Please design the main wrapper of a lift table's oil tank: front, top and back. Separate side plates and a bottom plate close it by welding. We build 300 a year.

The tank must hold 6 litres with air above; the rams borrow 1.6 litres at full lift. Heights are from the tank's underside. A neck tube, 120 mm outside and 110 mm bore, joins the front at 92 mm, on the centre line, and the pump reaches in through it. The pump's strainer extends down to 44 mm, its top is at 62 mm, and it must always stay covered. A filler socket (34 mm outside, M24) goes on top and a drain socket (24 mm outside, M14) low on the back.

Room is 300 mm wide and 250 mm front to back. The breather adds 51 mm above the tank, and the lowered deck comes down to 237 mm. The oil is not under pressure.

With no pressure inside, thin sheet is enough: 2 mm DC01, which folds and welds well. One laser-cut blank, bent twice, makes front, top and back, so the two upper edges have no weld that could leak.

The shell is 260 mm wide, 200 mm front to back, and its top is at 158 mm. Six litres then stand about 120 mm deep. With the rams full, the oil's surface is 90 mm above the underside, still 28 mm over the strainer. The breather's top stays 28 mm below the lowered deck.

The inside bend radius is 2 mm, one sheet thickness, so the outer skin does not crack.

The holes are cut in the flat blank. The front one is 110 mm, equal to the neck's bore, so the tube butts on the sheet round it. The filler hole is 26 mm and clears the M24 thread. The drain hole is 16 mm, centred 18 mm up; what lies below it stays in the tank as a settling layer.

The model, in CadQuery:

```python
"""Tank shell."""

import cadquery as cq

FLOOR_T = 6
PACK_Z = 105
PLATE_T = 5
NECK_D = 120
NECK_WALL = 5
TANK_W, TANK_L, TANK_H, TANK_T = 260, 200, 158, 2  # holds 6 l of ISO VG 32 oil, of which the rams take 1.6
TANK_GAP = 2
DRAIN_Z = 18
DRAIN_HOLE = 16
FILLER_THREAD = 24
FILLER_Y = 10
NECK_BORE, FILLER_HOLE = NECK_D - 2 * NECK_WALL, FILLER_THREAD + 2
PLATE_TOP = FLOOR_T + PLATE_T
BLOCK_FOOT = PACK_Z - PLATE_TOP
NECK_Z = BLOCK_FOOT - TANK_GAP

inside = (
    cq.Workplane("XY")
    .box(TANK_W, TANK_L - 2 * TANK_T, TANK_H - TANK_T, centered=(True, True, False))
    .edges("|X and >Z")
    .fillet(TANK_T)
)

shell = (
    cq.Workplane("XY", origin=(0, 0, TANK_T))
    .box(TANK_W, TANK_L, TANK_H - TANK_T, centered=(True, True, False))
    .edges("|X and >Z")
    .fillet(2 * TANK_T)
    .cut(inside)
)

shell = (
    shell.copyWorkplane(cq.Workplane("XZ", origin=(0, -TANK_L / 2, NECK_Z)))
    .circle(NECK_BORE / 2)
    .cutBlind(-TANK_T)
    .copyWorkplane(cq.Workplane("XY", origin=(0, FILLER_Y, TANK_H)))
    .circle(FILLER_HOLE / 2)
    .cutBlind(-TANK_T)
    .copyWorkplane(cq.Workplane("ZX", origin=(0, TANK_L / 2, DRAIN_Z)))
    .circle(DRAIN_HOLE / 2)
    .cutBlind(-TANK_T)
)

result = shell
```
